In a small screw terminal, the turning screw would cut the wire's strands. Something must lie between them, follow the screw down, and rise again when it is loosened.

The datum is the board's top face on the screw's axis, with wires entering from −Y.

- Brass block: Y −2.25 to 2.25, underside at 0.78, with a 1 mm pin below its centre. A 2.6 mm wire hole runs through it along Y, its axis at 3.4, its front edge chamfered 0.3 at 45°.
- Housing: floor at 0.70. The seat round the block is 3.52 wide. Behind it a pocket 2 mm wide runs to Y 4.4. The mouth in front is open to Y −4.
- Screw point: 1.8 mm across, at 4.2 when open, pressing with about 800 N.
- Wires: 0.5 to 1.5 mm², pushed in blind. All must be gripped.
- The part must stay on the block while both are pushed into the housing.
- 120,000 a year.

Only 0.08 mm is free under the block, so the part is 0.08 strip. Full-hard 301 stainless gives the most spring at that thickness, and a progressive die suits the quantity.

It is a loop. A fork 3.3 mm wide lies under the block, its 1.2 slot astride the pin. The strip turns up behind the block at Y 4.3, and a 1.6 mm tongue returns through the wire hole with its top at 4.2, just under the open screw. Bends have a 0.5 inner radius, six thicknesses, so that hard strip doesn't crack.

The tongue's width sets its lowest point. Its edges meet the round hole 0.28 mm above the floor, where 0.30 mm² is left below it. A 0.5 mm² wire is therefore gripped first.

In front, the tongue ends in a 1.5 mm ramp, raised 45°. It steers the wire underneath and hooks the part on the block. A slight permanent kink under the screw is accepted.

The model, in build123d:

```python
"""Wire guard. A spring loop: its fork lies under the clamp, astride the pin; its tongue follows the screw's tip,
and ends in a ramp that leads the wire under it and hooks the guard on the clamp."""

from build123d import *

MOUTH_FLOOR = 0.7
GUARD_W, GUARD_T, GUARD_R = 1.6, 0.08, 0.5
GUARD_TOP, GUARD_FRONT, GUARD_BACK = 4.2, 2, 4.3  # with the clamp 2.0 open
RAMP_L, RAMP_ANGLE = 1.5, 45
FORK_W, FORK_GAP = 3.3, 1.2

with BuildPart() as guard:
    with BuildSketch(Plane.YZ):
        with BuildLine():
            low, high, back = MOUTH_FLOOR + GUARD_T / 2, GUARD_TOP - GUARD_T / 2, GUARD_BACK - GUARD_T / 2
            tip = Vector(-GUARD_FRONT, high) + Vector(-RAMP_L, 0).rotate(Axis.Z, -RAMP_ANGLE)
            FilletPolyline((0, low), (back, low), (back, high), (-GUARD_FRONT, high), tip, radius=GUARD_R + GUARD_T / 2)
        trace(line_width=GUARD_T)
    extrude(amount=GUARD_W / 2, both=True)
    with BuildSketch(Plane.XY.offset(MOUTH_FLOOR)):
        Rectangle(FORK_W, 2 * GUARD_FRONT)
    extrude(amount=GUARD_T)
    with BuildSketch(Plane.XY.offset(MOUTH_FLOOR)):
        SlotCenterPoint((0, -GUARD_FRONT), (0, 0), FORK_GAP)
    extrude(amount=GUARD_T, mode=Mode.SUBTRACT)

result = guard.part
```
